Design the sprung lower jaw that holds a phone on a toy drone's remote. Datum: midway between the sticks, y up the face, z out of it from the shells' seam.

- Phones: up to 76 mm wide, 10 thick, and longer than the remote.
- Two sliders travel 38 mm and let the jaw travel 38 more. Each has a channel open outward, y -29.8 to 31, 3.4 high about z 3.1, mouth at |x| 20.3. Its floor is at |x| 13.05, and 11.55 above y -13.6; that step must stop the jaw.
- A tension spring, 5 across, ends at (0, -24.3), z 2.7. It pulls 1.1 N shut, 7.7 N open.
- Shut, the jaw completes the remote: lower edge y -31.3, curving up to (±60.4, -23.8); seam through (±27, -12.8), (±36.5, -21.2), (±70, -21.2); face z 21.8 at y -12, 17.9 at y -32. The shell behind reaches z 7.6 and stands 1.7 mm inside the remote's lower edge. Its rim is notched for the sliders and, 10 mm wide and up to z 6.1, for the spring.
- 300,000 a year.

The jaw is part of the remote's visible face and also its moving frame, so shell and rails are one ABS moulding with 1.4 mm walls and a 3 mm face. A slide in the mould forms the phone's pocket above the rails.

Each rail is 7 x 3 mm and runs in a slider's channel. A hook at its end, 1.5 mm deep, drops into the deeper floor and meets the step after 38 mm. At that point 22 mm of rail is still in the channel.

The spring pulls at z 2.7, while a 10 mm phone pushes back at about z 10.5. That puts 7.7 x 7.8 = 60 N·mm on two rails, or 3 MPa in each.

The spring hooks into an eye on the centre line. Two rests beside it reach z 5.5 and keep the phone off the coils. Beyond |x| 36 the ends are open behind the face, so a long phone passes through. That leaves each end of the face a free strip, 24 mm long. At the walls' 1.4 mm it would be too weak: 5 N near its tip would put 5 x 22 = 110 N·mm on a section of 8 x 1.4 mm, or 42 MPa, about all that ABS bears, and a thumb pushes harder. So the whole face is 3 mm thick, since strips thickened alone would still hang on 1.4 mm at |x| 36. The strips bear 20 N at 37 MPa, and the face clears a 10 mm phone by only 0.2 mm, at the phone's lower edge.

Following the given seam, the face hides up to 17 mm of the phone's edge.

CAD program (CadQuery, mm):

```python
"""Phone clamp."""

import math
import cadquery as cq

DRAFT = 1.0
RIB_DRAFT = 0.6
R_WALL = 1.4
R_BOTTOM = -31.3
R_TOP = 32.5
R_FACE_Z = 22
R_UPPER = [(66.3, 8, 100), (62.8, 29, 3.5), (43.5, 31.8, 3.5), (39.7, 30.6, 1), (36.5, R_TOP, 3.5)]
R_LOWER = [(31, R_BOTTOM, 60), (60.4, -23.8, 3.5)]
CLAMP_SEAM, CLAMP_GAP = [(27, -12.8), (36.5, -21.2), (70, -21.2)], 0.15
CLAMP_Z = 0.15
JAW_X = 36
PHONE_REST_Z = 5.5
RAIL_X, RAIL_Z, RAIL_END, RAIL_HOOK = (13.2, 20.2), (1.55, 4.55), 30.4, (1.5, 6)
CLAMP_FACE = ((-12, 21.8), (-22, 20.6), (-32, 17.9))  # y and z of its curved face
FACE_THICK = 3  # along z; the face's free ends must bear a thumb
SPRING_Y = (-24.3, 25.8)
SPRING_Z = 2.7


def tan(degrees):
    return math.tan(math.radians(degrees))


def both(half):
    """A whole outline from its right half."""
    return [*half, *((-x, y, r) for x, y, r in reversed(half))]


def ring(outline, z, inset=0.0):
    """The outline as a wire at height z, moved inward by inset."""
    flat = [cq.Vector(x, y, 0) for x, y, _ in outline]
    wire = cq.Workplane("XY", origin=(0, 0, z))
    for k, (_, _, r) in enumerate(outline):
        before = (flat[k] - flat[k - 1]).normalized()
        after = (flat[(k + 1) % len(flat)] - flat[k]).normalized()
        inward = cq.Vector(0, 0, 1).cross(before + after) * (1 / (1 + before.dot(after)))
        at = flat[k] + inward * inset
        turn = math.atan2(before.cross(after).z, before.dot(after))
        r = r and max(r - math.copysign(1, turn) * inset, 0.15)
        reach = r * math.tan(abs(turn) / 2)
        start, end = at - before * reach, at + after * reach
        wire = wire.lineTo(start.x, start.y) if k else wire.moveTo(start.x, start.y)
        if r:
            middle = at + (after - before).normalized() * (r * (1 / math.cos(turn / 2) - 1))
            wire = wire.threePointArc((middle.x, middle.y), (end.x, end.y))
    return wire.close().val()


def taper(outline, z0, z1, draft=DRAFT, inset=0.0, true_at=None):
    """A prism from z0 that narrows toward z1; the outline is true at z0, or at true_at."""
    way, base = math.copysign(tan(draft), draft * (z1 - z0)), z0 if true_at is None else true_at
    rings = [ring(outline, z, inset + (z - base) * way) for z in sorted((z0, z1))]
    return cq.Workplane(obj=cq.Solid.makeLoft(rings, True))


def clamp_zone(grow=0.0, z0=-3, z1=R_FACE_Z + 3):
    """What lies below the seam between the face and the phone clamp."""
    half = [(70, -45, 0), *((x, y, 1.5 * (x < 70)) for x, y in reversed(CLAMP_SEAM))]
    return taper(both(half), z1, z0, DRAFT, -grow, true_at=R_FACE_Z)


def clamp_face(drop=0.0):
    """What lies behind the phone clamp's curved face."""
    top, middle, bottom = [(y, z - drop) for y, z in CLAMP_FACE]
    return (
        cq.Workplane("YZ", origin=(-75, 0, 0))
        .moveTo(*top)
        .threePointArc(middle, bottom)
        .lineTo(bottom[0], -5)
        .lineTo(top[0], -5)
        .close()
        .extrude(150)
    )


def clamp_body(inset=0.0, drop=0.0):
    """The clamp's outer body, or the room in it: inset from the edge, and so far below the face."""
    body = taper(both(R_LOWER + R_UPPER), CLAMP_Z - inset, R_FACE_Z + 3, DRAFT, inset, true_at=0)
    return body.intersect(clamp_face(drop))


def under_rails():
    """What lies under the rails' top, which has draft where the clamp's face overhangs it."""
    knee = CLAMP_FACE[0][0]
    return (
        cq.Workplane("YZ")
        .polyline([(-80, -40), (80, -40), (80, RAIL_Z[1]), (knee, RAIL_Z[1]), (-80, RAIL_Z[1] + (knee + 80) * tan(RIB_DRAFT))])
        .close()
        .extrude(120, both=True)
    )


def phone_way():
    """The clamp's right end is open behind its face, so that a phone reaches through."""
    outline = [(JAW_X, -40, 0), (74, -40, 0), (74, 0, 0), (JAW_X, 0, 0)]
    return clamp_face(FACE_THICK).intersect(taper(outline, R_FACE_Z + 3, -5, -RIB_DRAFT))


def make_phone_clamp():
    (x0, x1), (z0, z1), skirt = RAIL_X, RAIL_Z, R_BOTTOM + 0.8
    hook_x, hook_y = x0 - RAIL_HOOK[0], RAIL_END - RAIL_HOOK[1]

    clamp = (
        clamp_body()
        .faces("%CYLINDER")
        .edges()
        .filter(lambda e: e.Center().y < -12.5)
        .fillet(1.2)
        .cut(clamp_body(R_WALL, FACE_THICK))
        .intersect(clamp_zone(-CLAMP_GAP))
    )
    way = phone_way()
    clamp = clamp.cut(way).cut(way.mirror("YZ"))

    # two rails with hooks, and the eye for the spring between the phone's rests
    outline = [(x0, skirt, 0), (x1, skirt, 0), (x1, RAIL_END, 1), (hook_x, RAIL_END, 1), (hook_x, hook_y, 0), (x0, hook_y, 0)]
    rail = taper(outline, z1 + 0.5, z0, RIB_DRAFT).intersect(under_rails())
    depth, eye_z = SPRING_Y[0] - 0.1 - skirt, SPRING_Z - 0.8
    rest = cq.Workplane("XY", origin=(3, skirt, eye_z)).box(1.4, depth, PHONE_REST_Z - eye_z, centered=False)
    eye = cq.Workplane("XY", origin=(-3.5, skirt, eye_z)).box(7, depth, 1.6, centered=False)
    clamp = (
        clamp.union(rail)
        .union(rail.mirror("YZ"))
        .union(eye)
        .union(rest)
        .union(rest.mirror("YZ"))
    )
    return clamp.cut(cq.Workplane("XY").center(0, SPRING_Y[0] - 2.6).circle(1.8 / 2).extrude(z1))


result = make_phone_clamp()
```
